- Carries one end of the lid's hinge on a drone's battery box. The lid also keeps the battery in.
- Datum: the hinge pin's axis. The box floor's flat underside lies 2.5 mm higher and ends 4 mm forward of it.
- Pin: 3 mm steel dowel, 30 mm long. It must sit tight here and stand out 6 mm at one end, into the lid's lug.
- Two M3 screws from below, 12 mm apart along the pin and 8 mm forward of its axis. One goes through the floor into a pillar, the other into the floor.
- The lid turns by 180° behind and below; its panel sweeps everything more than 10 mm from the axis there.
- Load: 25 N rearward on the pair of hinges, if the craft hangs nose up.
- Rain and dust.
- 4,000 a year.

Seen from its end, this part is one constant shape: a flat pad with a pin hole near its rear edge. So I extrude that section in 6063-T6 and saw it into 24 mm lengths. Drilling and reaming then finish its shape.

The length follows from the pin: 30 mm less the 6 mm that stands out for the lid's lug. The hole is reamed to 2.98 mm, so the 3 mm dowel presses in and needs no clip.

The section is 17 mm long and 5.5 mm high. Behind the axis it stops at 3 mm, well inside the lid's sweep, with chamfered corners. That still leaves 1.5 mm of metal behind and below the pin, and 1 mm above it. Forward it runs 14 mm, which leaves 4.3 mm of metal in front of the screw holes. These are 3.4 mm and go straight through.

CAD program (CadQuery, mm):

```python
"""Hinge block."""

import cadquery as cq

M3_CLEAR = 3.4
BOX_Z = 297
BOX_HALF = 56
BOX_END = 130
FLOOR_T = 3
PILLAR_W = 8
PILLAR = (BOX_HALF - PILLAR_W / 2, BOX_END - PILLAR_W / 2)
LID_PIN = (134, BOX_Z - FLOOR_T - 2.5)
LID_PIN_D = 3
HINGE_W = 24
HINGE_SCREW_PITCH = 12
HINGE_UNDER = 3

HINGE_TOP = BOX_Z - FLOOR_T - LID_PIN[1]
HINGE_PROFILE = [(-14, -HINGE_UNDER), (2, -HINGE_UNDER), (3, 1 - HINGE_UNDER), (3, HINGE_TOP - 1), (2, HINGE_TOP), (-14, HINGE_TOP)]
HINGE_HOLES = [(side * HINGE_SCREW_PITCH / 2, PILLAR[1] - LID_PIN[0]) for side in (1, -1)]

block = (
    cq.Workplane("YZ")
    .polyline(HINGE_PROFILE)
    .close()
    .extrude(HINGE_W / 2, both=True)
    .faces(">X")
    .workplane(origin=(0, 0, 0))
    .hole(LID_PIN_D - 0.02)
    .faces(">Z")
    .workplane(origin=(0, 0, 0))
    .pushPoints(HINGE_HOLES)
    .hole(M3_CLEAR)
)

result = block
```
